Each front corner of a robot's hood shows a glowing edge. This part carries the light there from an LED strip hidden under the hood.

- Positions seen from above, in mm from the robot's centre, x left and y rearward. The hood slopes 35.5° down to the front and 1 in 8 to the side.
- The visible edge follows the hood's edge, from x = 45 on its front through (54, -161) and (107.5, -132) toward (123.6, -107).
- The strip is 50 long and emits sideways. Its lit side starts near (45, -146) and runs toward (97, -118), against the hood's flat underside.
- The nose panel leaves 3.4 below the hood.
- The light should look even, without visible LED points.
- The right corner mirrors the left. 800 pieces a year in all; no tooling money.

The guide lies flat against the hood, so a sheet part will do. I choose 3 mm acrylic of a diffusing, edge-lit grade, which leaves 0.4 mm to the nose panel for the tape, the paint and the sheet's own tolerance. It must be extruded sheet, which runs at most 0.15 mm over; cast sheet may run 0.7 mm over and would foul the panel.

It is laser-cut. That needs no tool and leaves a smooth edge for light to enter and leave. A flat part has a second benefit: turned over, the same piece fits the right corner, so one drawing covers all 800.

The inner edge runs straight along the strip, so the LEDs shine directly into it. The outer edge follows the hood's edge around the corner. About 21 mm of acrylic lies between the two, in which the separate LED points can blend.

Around the corner the 50 mm strip is not enough. Inside acrylic its light stays within 42° of square to the edge where it enters, so with this strip alone the last 20 mm or so of the visible edge gets only scattered light and looks dimmer. The short inner edge from (97, -118) to (104, -112) therefore faces the corner. It is 9.8 mm long and takes a further 10 mm piece of the same strip, with one LED in its middle, whose direct light reaches nearly to the end. I ask the designer of the light strips to add this piece at both corners, stuck to the hood and wired on from the free end of the 50 mm strip. At 2 mm thick, it stays 1.4 mm clear of the nose panel.

The corners are rounded to 1 mm. White adhesive tape, at most 0.1 mm thick, holds the guide to the hood, so it needs no holes, which would show as dark spots.

The part in CadQuery (millimetres):

```python
"""Front light guide, left corner. Drawn flat, not in the robot's axes: its lower face is z = 0, z points square out of the hood,
and the origin lies 4.52 mm below HOOD_TIP, measured square to the hood."""

import math
import cadquery as cq

GUIDE_T = 3
HOOD_TIP, HOOD_SLOPE, HOOD_FALL = (0, -163.5, 85), 35.5, 1 / 8
HOOD_EDGE = [(54, -161), (107.5, -132)]
GUIDE_START_X = 45
FRONT_GUIDE_INNER = [(119.5, -113.5), (104, -112), (97, -118), (GUIDE_START_X, -146)]  # the 50 mm strip lies along the last edge, the 10 mm piece along the one before


def tan(angle):
    return math.tan(math.radians(angle))


HOOD = cq.Plane(
    origin=HOOD_TIP,
    xDir=(0, 1, tan(HOOD_SLOPE)),
    normal=(HOOD_FALL, -tan(HOOD_SLOPE), 1),
)


def over(x, y):
    """The point of the hood above (x, y), in the hood's own flat coordinates."""
    tip_x, tip_y, tip_z = HOOD_TIP
    z = tip_z - HOOD_FALL * (x - tip_x) + tan(HOOD_SLOPE) * (y - tip_y)
    p = HOOD.toLocalCoords(cq.Vector(x, y, z))
    return p.x, p.y


edge_x, edge_y = HOOD_EDGE[0]
start = (GUIDE_START_X, HOOD_TIP[1] + (edge_y - HOOD_TIP[1]) * GUIDE_START_X / edge_x)
corners = [over(*at) for at in [start, *HOOD_EDGE, *FRONT_GUIDE_INNER]]

result = (
    cq.Workplane("XY")
    .polyline(corners)
    .close()
    .extrude(GUIDE_T)
    .edges("|Z")
    .fillet(1)
)
```
